Between a motor's frame and its power receptacle, this housing shelters four leads. Its base at z = 0 stands on a flat pad 44 mm wide over a 1 mm gasket, 40.2 mm square, that must be pressed to 0.8 mm; on top sits a 35 mm square receptacle, whose 23.2 mm round back hangs 7 mm below its flange and whose four M3 screws, on a 27 mm square, run down into the frame. The leads lie in loops that reach 17.7 mm from the receptacle's axis between the screws, 15.4 mm toward the screws, and 11.3 mm above the pad, so that the receptacle can be lifted for service; the housing must be earthed through the frame, keep out water to IP67 at about 105 °C, and be made 10,000 times a year.

I die-cast the box in A380: it conducts, and one straight draw forms the room, the mouth and the screw passages.

The height follows from the leads. At 21 mm, plus the upper gasket's 0.8 mm, the receptacle's back ends 14.8 mm above the pad, clear of the 11.3 mm loops. The room is 36 mm square inside walls of about 2.3 mm, under a 3 mm roof with a 27 mm mouth.

The foot widens to 43 mm. A rebate 40.6 mm square and 0.8 mm deep holds the gasket, so a rim 1.2 mm wide rests on bare frame metal. That rim fixes the squeeze at 20% and earths the box.

Four 3.4 mm holes pass through corner bosses, so the same long M3 screws clamp receptacle, box and both gaskets. Both gasket faces are milled after casting.

The part in FreeCAD (millimetres):

```python
"""Connector box."""

import math
import FreeCAD as App
import Part
from FreeCAD import Vector

STOCK = 0.5
DRAFT = 1.5
CORE_DRAFT = 3
SQUEEZED = 0.8
CLEAR = {2.5: 2.9, 3: 3.4, 4: 4.5, 5: 5.5}
BOX_W, BOX_H, FOOT_W, FOOT_H, LEDGE_H = 40, 21, 43, 5, 7
BOX_REBATE = 40.6  # the gasket's room; outside it the foot stands on the frame, which earths it
BOX_ROOM = 36
BOX_ROOF = 3
BOX_BOSS = 6
BOX_MOUTH = 27
POWER_HOLES = 27


def slope(height, degrees):
    return height * math.tan(math.radians(degrees))


def square(pitch, x=0, y=0):
    return [(x + i * pitch / 2, y + j * pitch / 2) for i, j in ((1, 1), (-1, 1), (-1, -1), (1, -1))]


def rounded_wire(corners, z):
    """A closed wire with right-angled corners, each given as (x, y, radius)."""
    points = [Vector(x, y, z) for x, y, r in corners]
    arcs = []
    for i, (x, y, r) in enumerate(corners):
        p = points[i]
        u = (points[i - 1] - p).normalize()
        v = (points[(i + 1) % len(points)] - p).normalize()
        middle = p + (u + v) * (r * (1 - math.sqrt(0.5)))
        arcs.append((p + u * r, middle, p + v * r))
    edges = []
    for i, (start, middle, end) in enumerate(arcs):
        edges.append(Part.Arc(start, middle, end).toShape())
        edges.append(Part.LineSegment(end, arcs[(i + 1) % len(arcs)][0]).toShape())
    return Part.Wire(edges)


def rounded_square(width, radius, z):
    return rounded_wire([(x, y, radius) for x, y in square(width)], z)


def drafted_block(width, radius, z, height, draft):
    inset = slope(height, draft)
    return Part.makeLoft([
        rounded_square(width, radius, z),
        rounded_square(width - 2 * inset, radius - inset, z + height),
    ], True, True)


def core_pin(diameter, depth, z, draft=CORE_DRAFT):
    """A drafted pin that goes up from z."""
    return Part.makeCone(diameter / 2, diameter / 2 - slope(depth, draft), depth, Vector(0, 0, z))


def box_room_outline(boss, z, inset=0):
    a = BOX_ROOM / 2 - inset
    b = (POWER_HOLES + 6) / 2 - (boss + 6) / 2 - inset
    outer = 1.5 - inset
    inner = boss / 2 + inset
    return rounded_wire([
        (a, -b, outer), (a, b, outer), (b, b, inner),
        (b, a, outer), (-b, a, outer), (-b, b, inner),
        (-a, b, outer), (-a, -b, outer), (-b, -b, inner),
        (-b, -a, outer), (b, -a, outer), (b, -b, inner),
    ], z)


def coring(boss, z, depth, draft, floor=1):
    """What a die leaves hollow in the box: drafted, with a rounded floor."""
    top = z + depth
    hollow = Part.makeLoft([
        box_room_outline(boss, z),
        box_room_outline(boss, top, slope(depth, draft)),
    ], True, True)
    return hollow.makeFillet(floor, [e for e in hollow.Edges if e.CenterOfMass.z > top - 0.01])


def box_casting():
    """The connector box as it leaves the die, parted at its foot."""
    foot = drafted_block(FOOT_W, 3, -STOCK, FOOT_H + STOCK, 2)
    ledge = drafted_block(BOX_W + 1.6, 2.6, FOOT_H, LEDGE_H - FOOT_H, CORE_DRAFT)
    body = drafted_block(BOX_W, 2.2, LEDGE_H, BOX_H + STOCK - LEDGE_H, DRAFT)
    casting = foot.fuse(ledge).fuse(body).removeSplitter()
    casting = casting.cut(coring(BOX_BOSS, -STOCK, BOX_H - BOX_ROOF + STOCK, 2, 0.7))
    return casting.cut(core_pin(BOX_MOUTH + 0.4, BOX_ROOF + STOCK, BOX_H - BOX_ROOF))


box = box_casting()
box = box.common(Part.makeBox(2 * FOOT_W, 2 * FOOT_W, BOX_H, Vector(-FOOT_W, -FOOT_W, 0)))
rebate = Part.Face(rounded_square(BOX_REBATE, 3.5, 0)).extrude(Vector(0, 0, SQUEEZED))
box = box.cut(rebate)
for x, y in square(POWER_HOLES):
    box = box.cut(Part.makeCylinder(CLEAR[3] / 2, BOX_H + 2, Vector(x, y, -1)))

result = box.removeSplitter()
Part.show(result)
```
